- Ties one belt end to a carriage and sets its tension. Heights are from the toothed plate's ears, x from the clamp's inner end.
- Toothed plate below: 38 wide over its ears; a 25.5 wide middle with the belt on it stands 4.2 high. It grips the belt from x = 0 to 60. An upstand at its inner end, 25.5 wide and 6.2 high, bears on the clamp's end at x = 0 and brings in the belt's pull. Six M3 screws come up 5.3 at x = 8, 30, 52 and y = ±15.3.
- Overhead: lips at 7.0 with a 20 wide mouth, then the slider's groove, 18 wide, from 10.6 to 21.2.
- The groove is free from x = 10.5 to 58.5, and the clamp must move 3 either way.
- An M4 screw along x at height 10.6, its head outside, pulls inward with 750 N.
- Two M5 screws from one side, at x = 20.5 and 46.5, height 17.1, pull 7 kN each.
- Belt pull up to 1.5 kN.
- 800 a year, two per axis.

The M4 should only set the tension; friction must hold it. Two screws of 7 kN at a friction of 0.15 give 2.1 kN against 1.5 kN, provided that a solid face can be drawn against the groove's wall. Hence a rib in one piece with the clamp.

I mill it from 6061-T6 bar. The channel is 25.6 mm wide and 4.1 mm high, so the cheeks close on the ears with the belt squeezed 0.1 mm. The body is 6.2 mm high, 0.8 mm under the lips, and its cheeks are threaded M3 right through.

The rib is 17.96 mm wide and 38 mm long. That leaves 3 mm of travel inward, and outward 3 mm beyond the M4's head. Its inner corners are cut back 1 mm to lead into the groove. The M4's 4.5 mm hole runs its full length, 1.75 mm below the M5 threads. A jig places both.

CAD program (build123d, mm):

```python
"""Belt holder. A channel over the belt's back, with a rib that rises into the slider's groove; z = 0 is the underside of its cheeks."""

from build123d import *

CLEAR = {3: 3.4, 4: 4.5, 5: 5.5}  # clearance drills
LEAD_IN = 0.5
SEAT_Z = 25
BELT_PITCH = 5
BELT_BACK = 1.7
RUNNER_15 = (32, 16, 4, 43.4, 58.8, 25, 4)
CROSS_Z = 67.5  # height of the two M5 screws above the axis's base
SADDLE_Z = SEAT_Z + RUNNER_15[1]
SADDLE_FLANGE = 6.5
TONGUE_L, TONGUE_W, TONGUE_TOP, TONGUE_PLAY = 84, 18, 71.6, 0.04
CLAMP_TEETH, CLAMP_X, CLAMP_W, CLAMP_T, CLAMP_EAR = 12, 31.5, 38, 5.3, 2.8
CLAMP_L, CLAMP_PLAY = CLAMP_TEETH * BELT_PITCH, 0.1  # it slides with this play between the saddle and the roof of the slider's groove
CLAMP_Z = SADDLE_Z + SADDLE_FLANGE + CLAMP_PLAY
CLAMP_SCREW_PITCH = 22
CLAMP_SCREW_Y = 15.3
CHANNEL_W, BELT_SQUEEZE = 25.6, 0.1  # the holder's cheeks close on the plate's ears with the belt squeezed so much
CHANNEL_H = CLAMP_T - CLAMP_EAR + BELT_BACK - BELT_SQUEEZE
HOLDER_Z, HOLDER_T = CLAMP_Z + CLAMP_EAR, 6.2
TAKE_UP = 3  # each clamp can go so far either way
RIB_X, RIB_L, RIB_TOP, RIB_LEAD_IN = TONGUE_L / 2 + TAKE_UP, 38, TONGUE_TOP - CLAMP_PLAY, 1
TENSION_Z = 61
LOCK_X = 65
LOCK_PITCH = 26
ON = (Align.CENTER, Align.CENTER, Align.MIN)
UNDER = (Align.CENTER, Align.CENTER, Align.MAX)
BACK = (-90, 0, 0)
RIGHT = (0, 90, 0)


def bore(d, depth):
    """A hole from each active location, down its z."""
    Cylinder(d / 2, depth, align=UNDER, mode=Mode.SUBTRACT)


def clamp_holes():
    return [(CLAMP_L / 2 + k * CLAMP_SCREW_PITCH, s * CLAMP_SCREW_Y) for s in (-1, 1) for k in (-s, 0, s)]


def lock_holes():
    """From the carriage's middle."""
    return [LOCK_X + e * LOCK_PITCH / 2 for e in (-1, 1)]


def rib_outline():
    """The holder's rib from above, clockwise; its inner end leads into the slider's groove."""
    near, far, half = RIB_X - CLAMP_X, RIB_X + RIB_L - CLAMP_X, (TONGUE_W - TONGUE_PLAY) / 2
    return [(far, half), (far, -half), (near + RIB_LEAD_IN, -half), (near, RIB_LEAD_IN - half), (near, half - RIB_LEAD_IN), (near + RIB_LEAD_IN, half)]


with BuildPart() as holder:
    with Locations((CLAMP_L / 2, 0, 0)):
        Box(CLAMP_L, CLAMP_W, HOLDER_T, align=ON)
    with BuildSketch():
        Polygon(*rib_outline()[::-1], align=None)
    extrude(amount=RIB_TOP - HOLDER_Z)
    chamfer(holder.edges().group_by(Axis.Z)[-1], LEAD_IN)
    with Locations((CLAMP_L / 2, 0, 0)):
        Box(CLAMP_L, CHANNEL_W, CHANNEL_H, align=ON, mode=Mode.SUBTRACT)
    with Locations(*[(x, y, HOLDER_T) for x, y in clamp_holes()]):
        bore(3, HOLDER_T)
    with Locations(Location((RIB_X + RIB_L - CLAMP_X, 0, TENSION_Z - HOLDER_Z), RIGHT)):
        bore(CLEAR[4], RIB_L)
    with Locations(*[Location((x - CLAMP_X, TONGUE_W / 2, CROSS_Z - HOLDER_Z), BACK) for x in lock_holes()]):
        bore(5, TONGUE_W)

result = holder.part
```
